- Holds together the core of an inverter's output choke while it is handled and potted: two U-shaped yokes with stacked powder blocks and thin non-magnetic gaps in both legs.
- Core outline, closed: 74 x 114.2, outer corners R25, 50 deep.
- Coil formers slide over the legs; they leave 0.8 between leg and former on each side, and the strap has to pass there.
- The gaps set the choke's inductance, so nothing may carry flux past them.
- Load: the choke, about 4 kg, lifted by its core. After potting the resin holds everything.
- Annual need: 60,000, three per inverter.

A band round the whole outline presses both yokes onto the legs at once. It must be non-magnetic, since a plain steel band would bridge the gaps. Stainless 304 does that and is strong enough to be very thin.

The band is 0.3 thick, so it passes between leg and former with 0.5 to spare. At 16 wide, two runs share the load: 40 N / (2 x 16 x 0.3) = 4 MPa.

It is cut from strip, rolled to the R25 corners and welded shut once it is drawn tight, which needs no buckle in the 0.8 space. The closed ring is not a shorted turn, because it lies along the flux path and does not encircle a leg.

The part in CadQuery (millimetres):

```python
"""Core strap."""

import cadquery as cq

CORE_BUILD = 22
CORE_WINDOW = 30
CORE_R = 3
CORE_STUB = 8
BLOCK_L, BLOCK_COUNT, CORE_GAP, STRAP_T, STRAP_W = 17, 3, 0.8, 0.3, 16
LEG_L = BLOCK_COUNT * (BLOCK_L + CORE_GAP) + CORE_GAP


def core_outline(grown=0):
    """The outside of an output choke's core."""
    reach = CORE_BUILD + grown
    return (
        cq.Sketch()
        .rect(CORE_WINDOW + 2 * reach, LEG_L + 2 * (CORE_STUB + reach))
        .vertices()
        .fillet(CORE_R + reach)
        .reset()
    )


strap = (
    cq.Workplane("XY")
    .placeSketch(core_outline(STRAP_T))
    .extrude(STRAP_W / 2, both=True)
    .cut(cq.Workplane("XY").placeSketch(core_outline()).extrude(STRAP_W / 2, both=True))
)

result = strap
```
